- Steadies a battery that is sunk through the deck of an animatronic hat, and spaces the shelf beneath it. One a year.
- Datum: the cap's axis (x to the right, y to the back) and the deck's underside.
- Battery: 30 × 30 mm, corners R6.5, 110 g, upright, centred at x −45.4, y 55. Its base is 8 mm below the datum, and it lifts out upward.
- Shelf: its top must lie 9 mm below the datum. A hook-and-loop pad, 20 × 20 × 1 mm, holds the battery's base to it.
- Two 3 mm steel dowels come down through the deck at (−25.5, 50) and (−44, 35.5).
- Cap: a sphere of 90 mm radius, centred 89.2 mm below the datum. Don't touch it.
- Servo wires pass in front of y 29 and to the right of x −16.
- Load: the battery's 1.1 N sideways when the head tilts.

Nine millimetres between deck and shelf is one thickness of plywood, so the collar is a single laser-cut piece of 9 mm sheet and needs no spacers.

It is an L that holds the battery's front and right sides, with 0.2 mm of play. The corner between them follows the battery's rounding. The other two sides stay open, which keeps the piece small; toward them the hook-and-loop pad holds the battery.

The arms are about 9 mm wide, enough for the 3.1 mm dowel holes with at least 2.7 mm of wood round them. The dowels line the piece up with the deck while the glue sets. The inner corner is cut to a 42.5 mm radius about the cap's axis. At the collar's lower face the cap is 40.8 mm in radius; square to its surface, about 0.8 mm stays free. The front edge at y 31 and the right edge at x −21 keep clear of the wires.

The part in FreeCAD (millimetres):

```python
"""Battery collar. z = 0 is its lower face, 9 mm below the deck's underside."""

import FreeCAD as App
import Part
from FreeCAD import Vector

THICK_PLY = 9
BATTERY_AT = (-45.4, 55)
BATTERY_W = 30
BATTERY_R = 6.5
BATTERY_PLAY = 0.2
SEAT_X, SEAT_Y = (-55, -21), (31, 66)  # collar and shelf under the deck
COLLAR_END = 57
COLLAR_IN = 42.5
SEAT_R = 3
SEAT_DOWELS = ((-25.5, 50), (-44, 35.5))
DOWEL_HOLE = 3.1


def rounded_plate(x, y, width, depth, radius):
    """A plate with rounded upright edges, its low corner at x, y."""
    plate = Part.makeBox(width, depth, THICK_PLY, Vector(x, y, 0))
    upright = [e for e in plate.Edges if e.BoundBox.ZLength > THICK_PLY / 2]
    return plate.makeFillet(radius, upright)


def battery_notch():
    """The battery's room, open toward the back."""
    width = BATTERY_W + 2 * BATTERY_PLAY
    return rounded_plate(
        BATTERY_AT[0] - width / 2,
        BATTERY_AT[1] - BATTERY_W / 2 - BATTERY_PLAY,
        width,
        2 * BATTERY_W,
        BATTERY_R + BATTERY_PLAY,
    )


def battery_seat(back, inside):
    """The outline that collar and shelf share, cut back at the inside to clear the cap."""
    seat = rounded_plate(SEAT_X[0], SEAT_Y[0], SEAT_X[1] - SEAT_X[0], back - SEAT_Y[0], SEAT_R)
    seat = seat.cut(Part.makeCylinder(inside, THICK_PLY))
    for x, y in SEAT_DOWELS:
        seat = seat.cut(Part.makeCylinder(DOWEL_HOLE / 2, THICK_PLY, Vector(x, y, 0)))
    return seat


seat, notch = battery_seat(COLLAR_END, COLLAR_IN), battery_notch()
collar = seat.cut(notch)

result = collar
Part.show(result)
```
